Please design the back cover of our lobby robot, 300 a year. Heights are from the floor, y runs back from the robot's vertical axis.

It meets the front cover in the plane y = 0, where the outer half width is 281 at height 271, 259 at 540, 238 at 850, 216 at 1098, 150 at 1216 and nothing at 1270. Separate ribs, bonded inside the side edges of both covers, hold these edges in line with four ball catches on each side. Below 271 an open slot must stay free. Six M4 supports end at x ±70: y 260 at height 312, y 257 at 484, y 242 at 978.

It carries a stop button (M22, height 1080), a brake-release button (M12, 830), and at 570 a main switch (M19, x -30) and charge socket (M16, x 30). An 80 mm fan blows out at 922. Four microphones listen through the crown on a 40 mm square centred at y 48; their board's top lies at height 1255 there and slopes down 10° to the back, and the foam seals on it want a gap of about 4 mm. Caretakers remove the cover, and push the robot by it with up to 50 N. Tooling money is short.

At 300 a year, an injection mould for a cover a metre high can't be justified, so the shell is vacuum-formed ABS, routed and painted, with a 4 mm wall. It leans inward by 1° from the seam so that it leaves the tool, and its edge stops 0.3 mm short of the seam plane.

Buttons and screws need flat ground on a curved back. Each gets a formed recess with a flat floor: 12 mm across for a screw, 44 mm for the stop button, 24 mm for the brake release, and one 96 × 40 mm oblong for switch and socket. The sides slope at 33° and the rims are rounded at 14 mm, because the sheet would thin over steep walls and sharp edges.

Eight slots, 76 × 4 mm at 10 mm pitch, let the fan's air out. The holes for the controls are 0.5 mm over their threads, the screw holes are 4.5 mm, and four 3 mm ports serve the microphones.

The model, in CadQuery:

```python
"""Rear shell."""

import math
import cadquery as cq

WALL = 4
SEAM, DRAFT = 0.6, math.tan(math.radians(1))  # where the two shells meet at the sides
BAND_HIGH = 271
BODY = (
    (230, 281, 277, 0.47, 275, 0.47),
    (271, 281, 275, 0.50, 275, 0.48),
    (340, 276, 266, 0.70, 274, 0.48),
    (420, 269, 266, 0.78, 273, 0.47),
    (540, 259, 276, 0.77, 271, 0.44),
    (700, 246, 329, 0.71, 269, 0.38),
    (850, 238, 393, 0.79, 266, 0.32),
    (1000, 230, 386, 0.76, 260, 0.27),
    (1098, 216, 345, 0.70, 243, 0.24),
    (1146, 199, 310, 0.62, 222, 0.22),
    (1186, 176, 268, 0.54, 194, 0.21),
    (1216, 150, 220, 0.46, 163, 0.20),
    (1247, 100, 142, 0.36, 107, 0.20),
    (1264, 52, 72, 0.28, 55, 0.20),
    (1270, 8, 11, 0.24, 8, 0.20),
)
HEIGHT = BODY[-1][0]
SEAT_D, SEAT_SLOPE, SEAT_R = 12, 33, 14
LOW_SCREWS = [(x, 264, 312) for x in (-70, 70)]
MID_SCREWS = [(x, 261, 484) for x in (-70, 70)]
TOP_SCREWS = [(x, 246, 978) for x in (-70, 70)]
REAR_SCREWS = LOW_SCREWS + MID_SCREWS + TOP_SCREWS
STOP_AT, STOP_SEAT = (0, 234, 1080), 44
SERVICE_AT, SERVICE_SEAT, SERVICE_X = (0, 264, 570), (96, 40), 30
RELEASE_AT, RELEASE_SEAT = (0, 262, 830), 24  # under the hand that pushes
CONTROLS = [STOP_AT, (-SERVICE_X, *SERVICE_AT[1:]), RELEASE_AT, (SERVICE_X, *SERVICE_AT[1:])]  # stop, main switch, brake release, charge socket
FAN_Z = 922
FAN = 80
VENT_W, VENT_PITCH = 4, 10
MIC_Y, MIC_SQUARE, MIC_PORT = 48, 40, 3
CLEAR = {3: 3.4, 4: 4.5, 5: 5.5, 6: 6.6, 8: 9}


def batten(rows):
    """The length along the side to each row, and how a batten laid through the rows bends there."""
    run = [0]
    for a, b in zip(rows, rows[1:]):
        run.append(run[-1] + math.dist(a[:2], b[:2]))
    bend = [[0] * len(rows[0]) for _ in rows]
    for k in list(range(1, len(rows) - 1)) * 30:
        g, h = run[k] - run[k - 1], run[k + 1] - run[k]
        bend[k] = [
            (6 * ((c - b) / h - (b - a) / g) - g * p - h * q) / (2 * (g + h))
            for a, b, c, p, q in zip(*rows[k - 1:k + 2], bend[k - 1], bend[k + 1])
        ]
    return run, bend


RUN, BEND = batten(BODY)


def skin_point(along, turn):
    """A point of the outer skin, which leans away from the seam by the draft."""
    k = min(max(sum(r <= along for r in RUN) - 1, 0), len(BODY) - 2)
    h = RUN[k + 1] - RUN[k]
    t = (along - RUN[k]) / h
    z, wide, _, _, deep, full = (
        (1 - t) * a + t * b - h * h * t * (1 - t) * ((2 - t) * p + (1 + t) * q) / 6
        for a, b, p, q in zip(*BODY[k:k + 2], *BEND[k:k + 2])
    )
    turn = math.radians(turn)
    r = math.sqrt(2 / (1 + math.sqrt(1 - full * math.sin(2 * turn) ** 2)))
    y = deep * r * math.sin(turn)
    return cq.Vector((wide - DRAFT * y) * r * math.cos(turn), y, z)


def under_skin(along, turn, depth):
    p = skin_point(along, turn)
    out = (skin_point(along, turn + 0.001) - p).cross(skin_point(along + 0.01, turn) - p)
    return p - out.normalized() * depth


def level_section(along, depth):
    count = 24
    z, points = under_skin(along, 0, depth).z, []
    for k in range(count + 1):
        turn, s = 180 * k / count, along
        for _ in range(5 if depth else 0):
            a, b = (under_skin(s + step, turn, depth).z for step in (0, 0.1))
            s += 0.1 * (z - a) / (b - a)
        p = under_skin(s, turn, depth)
        points.append(cq.Vector(p.x, 0 if k in (0, count) else p.y, z))
    edge = cq.Edge.makeSpline(points, parameters=list(range(count + 1)))
    return cq.Wire.assembleEdges([edge, cq.Edge.makeLine(points[-1], points[0])])


def skin(depth=0):
    """The solid that lies so deep under the skin."""
    length = RUN[-1]
    count = round(length / 25)
    return cq.Solid.makeLoft([level_section(length * k / count, depth) for k in range(count + 1)])


def seat(place, size, depth):
    """A formed recess in the back: a flat floor, round or oblong, with sloping sides."""
    grow, rise = depth * math.tan(math.radians(SEAT_SLOPE / 2)), 7 + size[1] / 2
    x, y, z = place
    recess = cq.Workplane(cq.Plane((x, y - depth, z), (1, 0, 0), (0, 1, 0)))
    for lift in (0, rise):
        more = 2 * (grow + lift / math.tan(math.radians(SEAT_SLOPE)))
        recess = recess.workplane(offset=lift)
        if size[0] == size[1]:
            recess = recess.circle((size[0] + more) / 2)
        else:
            recess = recess.slot2D(size[0] + more, size[1] + more)
    return recess.loft(ruled=True)


def rear_form(depth=0):
    seats = [(p, (SEAT_D, SEAT_D)) for p in REAR_SCREWS] + [
        (STOP_AT, (STOP_SEAT, STOP_SEAT)),
        (SERVICE_AT, SERVICE_SEAT),
        (RELEASE_AT, (RELEASE_SEAT, RELEASE_SEAT)),
    ]
    form = cq.Workplane(obj=skin(depth))
    for place, size in seats:
        form = form.cut(seat(place, size, depth))
    back = max(form.faces().vals(), key=lambda f: f.Area())
    rims = [edge for rim in back.innerWires() for edge in rim.Edges()]
    return form.newObject(rims).fillet(SEAT_R - depth)


def rear_windows():
    """The fan's vents, and the holes for the controls."""
    windows = (
        cq.Workplane("XZ", origin=(0, 200, FAN_Z))
        .rarray(1, VENT_PITCH, 1, 8)
        .slot2D(FAN - 4, VENT_W)
        .extrude(-100)
    )
    for (x, _, z), d in zip(CONTROLS, (22.5, 19.5, 12.5, 16.5)):
        windows = windows.union(cq.Workplane("XZ", origin=(x, 200, z)).circle(d / 2).extrude(-100))
    return windows


# the room behind the seam and above the band
room = cq.Workplane("XY", origin=(0, SEAM / 2, BAND_HIGH)).box(600, 300, HEIGHT, centered=(True, False, False))

shell = rear_form().intersect(room).cut(rear_form(WALL))
shell = shell.cut(rear_windows())
for p in REAR_SCREWS:
    shell = shell.cut(cq.Workplane("XZ", origin=p).circle(CLEAR[4] / 2).extrude(10))
shell = shell.cut(
    cq.Workplane("XY", origin=(0, MIC_Y, HEIGHT))
    .rarray(MIC_SQUARE, MIC_SQUARE, 2, 2)
    .circle(MIC_PORT / 2)
    .extrude(-20)
)  # microphone ports

result = shell
```
